This piece closes the nose of a 40 kg indoor robot below its deck and keeps knocks off the steering gear, at up to 0.3 m/s. Measured from the nose plane, the floor and the centre line, the chassis' front wall stands 2 mm back and ends 180 mm up, with screw places at 151 mm height (on the centre line and 72 mm either side) and nuts at 160 mm (centre and 100 mm either side) for a cover whose lip laps over the front from 155 mm up; the chassis' side walls are 240 mm apart outside and start 50.5 mm back. At full lock the 105 mm high front tyres stay at least 55 mm behind the nose plane. The steering arms, drag link and tie bar swing at least 45 mm behind it, and with their screws they hang down to 58 mm above the floor. The lower edge should be less than 100 mm above the floor, and three are needed a year.

The piece has to take a bump of about ½ × 40 × 0.3² = 1.8 J on an edge that hangs well below the chassis floor. I fold it from 2 mm mild steel, which fills the space in front of the chassis wall exactly. Laser cutting and two bends need no tooling, and paint protects it.

The front is 240 mm wide and, like the wings, reaches down to 55 mm, which is 3 mm lower than the steering arms and bars hang with their screws. An edge at 88 mm would also be under the 100 mm allowed, but the steering gear would hang 30 mm below it: a block 60 to 88 mm high would pass under the edge and strike the arms and bars. Both sides fold back into wings, which stiffen the free lower edge and close the corners.

Above 139 mm each wing runs 50 mm back and meets the chassis' side wall with a 0.5 mm gap. Below that it stops at 42 mm, which leaves at least 13 mm to the tyre at full lock and 3 mm to the steering arms and drag link as they swing. The wing's two corners there are rounded to 4 mm.

All six holes are 5 mm for M4 screws, because two folded pieces never line up perfectly.

The model, in FreeCAD:

```python
"""Apron."""

import math

import FreeCAD as App
import Part
from FreeCAD import Vector

COVER_HOLE = 5  # for M4, where two folded pieces meet
HALF = 120
CHASSIS_T = 2
DECK_Z = 180
NOSE_L = 50
APRON_Z = 55  # the steering arms and bars hang down to 58
WING_L, WING_NOTCH_Z = 42, 139
APRON_SCREWS = [(y, 151) for y in (-72, 0, 72)]  # y, z
LIP_SCREWS = [(y, 160) for y in (-100, 0, 100)]
X, Y, Z = Vector(1, 0, 0), Vector(0, 1, 0), Vector(0, 0, 1)
SIDES = (-1, 1)  # left, right


def block(x0, x1, y0, y1, z0, z1):
    corner = Vector(min(x0, x1), min(y0, y1), min(z0, z1))
    return Part.makeBox(abs(x1 - x0), abs(y1 - y0), abs(z1 - z0), corner)


def bend(s, z0, z1, t):
    """A square bend of inside radius t, from the front sheet to the wing on side s."""
    y = s * (HALF - 2 * t)
    centre = Vector(2 * t, y, z0)
    outer = Part.makeCylinder(2 * t, z1 - z0, centre, Z)
    inner = Part.makeCylinder(t, z1 - z0, centre, Z)
    return outer.cut(inner).common(block(0, 2 * t, y, s * HALF, z0, z1))


def wing(s, x0, t, r):
    """The side sheet, with its corners at WING_L rounded to r."""
    y = max(s * HALF, s * (HALF - t))
    c = r * math.sqrt(0.5)

    def p(x, z):
        return Vector(x, y, z)

    edges = [
        Part.LineSegment(p(x0, APRON_Z), p(WING_L - r, APRON_Z)),
        Part.Arc(p(WING_L - r, APRON_Z), p(WING_L - r + c, APRON_Z + r - c), p(WING_L, APRON_Z + r)),
        Part.LineSegment(p(WING_L, APRON_Z + r), p(WING_L, WING_NOTCH_Z - r)),
        Part.Arc(p(WING_L, WING_NOTCH_Z - r), p(WING_L + r - c, WING_NOTCH_Z - r + c), p(WING_L + r, WING_NOTCH_Z)),
        Part.LineSegment(p(WING_L + r, WING_NOTCH_Z), p(NOSE_L, WING_NOTCH_Z)),
        Part.LineSegment(p(NOSE_L, WING_NOTCH_Z), p(NOSE_L, DECK_Z)),
        Part.LineSegment(p(NOSE_L, DECK_Z), p(x0, DECK_Z)),
        Part.LineSegment(p(x0, DECK_Z), p(x0, APRON_Z)),
    ]
    profile = Part.Wire([e.toShape() for e in edges])
    return Part.Face(profile).extrude(Y * -t)


t, k = CHASSIS_T, 2 * CHASSIS_T
top = DECK_Z - 2  # clear of the nose cover's bend
apron = block(0, t, k - HALF, HALF - k, APRON_Z, top)
sides = []
for s in SIDES:
    sides += [bend(s, APRON_Z, top, t), wing(s, k, t, 4)]
apron = apron.multiFuse(sides).removeSplitter()
for y, z in APRON_SCREWS + LIP_SCREWS:
    apron = apron.cut(Part.makeCylinder(COVER_HOLE / 2, t + 2, Vector(-1, y, z), X))

result = apron
Part.show(result)
```
